On the side of a welding robot's cast base, 500 V weld power changes from the plant's cable to the arm's own lines at a terminal block 52 mm high, which needs a housing against spatter and splashes. Measured forward and up from the centre of the base's 50 mm cable inlet, the base has M6 threads at (±32, −24) and (±32, 126), M4 threads for the terminal block at (−8, 43) and (−8, 109), and an M5 earth thread at (−36, −8), with the floor 76 mm below. The plant's 12.5 mm cores come in from the rear through an M40 gland, 144 mm up and 28 mm out from the base; separate plates close top and bottom, a lid closes the side away from the base and takes two M4 screws from the rear, 60.5 mm out, at heights −28 and 100, and 300 housings are needed a year.

The housing carries little load, but it must keep water out and be easy to wire. I cut it from 2 mm DC01 sheet by laser and fold it twice into a channel, 126 mm wide, 230 mm high and 70 mm deep. Three walls then come from one blank, and the only seams are those of the two end plates, which are welded in before painting. Before painting, a 15 mm masking disc is stuck over the earth hole, on the inside, and it is peeled off afterwards: the earth wire's ring lug sits there, and it earths the box only on bare metal. The lug is 10 mm across, so the disc may sit up to 2.5 mm off centre. A film of contact grease then keeps the bare steel from rusting.

The 70 mm depth clears the 52 mm terminal block. The rear wall's inside lies 72 mm from the block's screw line, so a 12.5 mm core can turn down in one bend of three diameters, 38 mm.

All holes are cut in the flat blank: four of 6.6 mm for the fixing screws, 51 mm for the inlet, 40.5 mm for the gland, and smaller ones for terminal block and earth. Two 5.4 mm holes in the rear wall take pressed-in M4 nuts, since 2 mm of sheet is too thin for a good thread.

CAD program (FreeCAD, mm):

```python
"""Weld box. x runs forward, y up from the floor and z out from the base's side; the centre of the base's cable inlet is at (-376, 76, 0)."""

import FreeCAD as App
import Part
from FreeCAD import Vector

CLEAR = {2.5: 2.9, 3: 3.4, 4: 4.5, 5: 5.5, 6: 6.6, 8: 9, 10: 11, 12: 13.5, 16: 17.5}

BOX_X, BOX_Z, BOX_DEEP, BOX_T = (-458, -332), (26, 256), 70, 2
BOX_SPOTS, BOX_INLET, INLET_D = [(x, z) for x in (-408, -344) for z in (52, 202)], (-376, 76), 50
TERMINAL_AT, TERMINAL_EARS = (BOX_INLET[0] - 8, 152), [(0, -33), (0, 33)]
TERMINAL_SPOTS = [(TERMINAL_AT[0] + x, TERMINAL_AT[1] + z) for x, z in TERMINAL_EARS]
BOX_EARTH = (-412, 68)  # a circle of 15 mm round it, on the inside, is masked before painting: the earth lug needs bare metal

BOX_LID_AT = BOX_DEEP - 9.5
CLINCH_HOLE = 5.4
GLAND_AT = (220, 28)
GLAND = 40

t, (left, right), (low, high) = BOX_T, BOX_X, BOX_Z


def block(inset, radius):
    """The box's envelope, its sides and back moved in and its open ends moved out by inset, with both bends rounded."""
    length = high - low + 2 * inset
    body = Part.makeBox(right - left - 2 * inset, length, BOX_DEEP, Vector(left + inset, low - inset, inset))
    bends = [e for e in body.Edges if abs(e.CenterOfMass.z - inset) < 0.01 and abs(e.Length - length) < 0.01]
    return body.makeFillet(radius, bends)


def back_holes(spots, d):
    """Cutters through the back at (x, y)."""
    return [Part.makeCylinder(d / 2, 3 * t, Vector(x, y, -t)) for x, y in spots]


def side_holes(spots, d):
    """Cutters through the left side at (y, z)."""
    return [Part.makeCylinder(d / 2, 3 * t, Vector(left - t, y, z), Vector(1, 0, 0)) for y, z in spots]


def box_holes():
    return {"back": back_holes(BOX_SPOTS, CLEAR[6]), "outlet": back_holes([BOX_INLET], INLET_D + 1),
            "terminal screws": back_holes(TERMINAL_SPOTS, CLEAR[4]), "earth screw": back_holes([BOX_EARTH], CLEAR[5]),
            "gland": side_holes([GLAND_AT], GLAND + 0.5),
            "lid screws": side_holes([(low + 22, BOX_LID_AT), (high - 80, BOX_LID_AT)], CLINCH_HOLE)}


# bent with an inside radius of t
box = block(0, 2 * t).cut(block(t, t))
for holes in box_holes().values():
    box = box.cut(holes)

result = box.removeSplitter()
Part.show(result)
```
